Left and right wall of an outdoor steel box with a front door. 8,000 a year, two per box.

Datum: the front plane at mid-height; distances inwards are from the wall's outer face.

- It fits between roof and floor, 248.4 mm apart inside, and against the back's inner face, 79.2 mm deep. The bends between them have a 1 mm inside radius.
- Roof and floor have the same folded front edge as this part, and meet it at the corners.
- The door seal presses on it 15 mm ahead of the front plane, along a line 16 mm inwards. Rain must drain past the opening.
- On the left, two hinges 102 mm apart need an upright face 18.7 mm inwards, ahead of the front plane, facing outwards.
- On the right, a lock cam at mid-height pulls forwards with 30 N. Its tip reaches to 7.5 mm from the outer face.
- The opening must begin no more than 20 mm inwards.

Seal, hinges and cam all ask for something along the front edge, and one folded profile answers them. From the wall the sheet turns inwards as a flange, forwards as a neck and outwards as a lip. The lip, 13 to 19.5 mm inwards, takes the seal at 16 mm. The neck's outer side lies at 18.7 mm and takes the hinges. The cam pulls on the back of the flange, which it overlaps by 12 mm. The channel between lip and flange drains the rain.

The profile is the same above and below mid-height, so one part turned round serves left and right. It is laser-cut from 0.8 mm DC01, and its three folds are parallel.

The wall itself runs to 124.2 mm above and below the middle and so fills the space between roof and floor. Its rear corners are rounded by 1 mm to lie in the bends there. Flange and lip are mitred at the ends.

The model, in OpenSCAD:

```openscad
// Side. Lies as the roof does; a quarter turn about y makes it the left or right wall.
// x runs along its height from the middle, y back from the front plane, z outwards from the box's middle: the outer face is at z = 140.

$fn = 96;
eps = 0.01;

WIDTH = 280;
HEIGHT = 250;
DEPTH = 80;
SHEET = 0.8;
BEND = 1;
FOLD = BEND + SHEET;
// the gutter round the opening
RIM = 19.5;
LIP_INSET = 13;
LIP_RISE = 15;

// Middle line of a wall's lip, neck and front flange, as [y, distance from the centre].
function gutter(half) =
    let (lip = SHEET / 2 - LIP_RISE, neck = half - RIM + SHEET / 2)
    [[lip, half - LIP_INSET], [lip, neck], [SHEET / 2, neck], [SHEET / 2, half - SHEET / 2]];

SIDE_LINE = concat(gutter(WIDTH / 2), [[DEPTH - SHEET, (WIDTH - SHEET) / 2]]);

function direction(a, b) = (b - a) / norm(b - a);
function left(v) = [-v.y, v.x];

// Points at a distance to the left of a line whose right-angled corners are rounded.
function beside(line, distance, radius) =
    let (last = len(line) - 1, steps = $fn / 4)
    concat(
        [line[0] + distance * left(direction(line[0], line[1]))],
        [for (i = [1 : last - 1])
            let (
                a = direction(line[i - 1], line[i]),
                b = direction(line[i], line[i + 1]),
                centre = line[i] + radius * (b - a),
                r = radius - sign(cross(a, b)) * distance
            )
            for (k = [0 : steps])
                let (t = 90 * k / steps)
                centre + r * (a * sin(t) - b * cos(t))],
        [line[last] + distance * left(direction(line[last - 1], line[last]))]
    );

// Section of a sheet that is folded along a middle line.
module folded(line, thickness, radius) {
    one = beside(line, thickness / 2, radius + thickness / 2);
    other = beside(line, -thickness / 2, radius + thickness / 2);
    polygon(concat(one, [for (i = [len(other) - 1 : -1 : 0]) other[i]]));
}

x = HEIGHT / 2;
z = WIDTH / 2;
inner = RIM - FOLD;

// mitres of flange and lip
module mitres() {
    for (end = [0, 1])
        mirror([end, 0, 0])
            rotate([90, 0, 0])
                linear_extrude(height = 2 * (LIP_RISE + eps), center = true)
                    polygon([
                        [x - FOLD + eps, z - FOLD + eps],
                        [x - inner, z - inner],
                        [x - RIM, z - inner],
                        [x - RIM, 0],
                        [x - FOLD + eps, 0]
                    ]);
}

// the wall fills the space between roof and floor
module wall() {
    translate([0, 0, z - SHEET])
        linear_extrude(height = SHEET)
            hull() {
                translate([-(x - SHEET), FOLD])
                    square([2 * (x - SHEET), DEPTH - SHEET - BEND - FOLD]);
                for (end = [-1, 1])
                    translate([end * (x - SHEET - BEND), DEPTH - SHEET - BEND])
                        circle(r = BEND);
            }
}

union() {
    difference() {
        rotate([90, 0, 90])
            linear_extrude(height = 2 * (x - FOLD), center = true)
                folded(SIDE_LINE, SHEET, BEND);
        mitres();
    }
    wall();
}
```
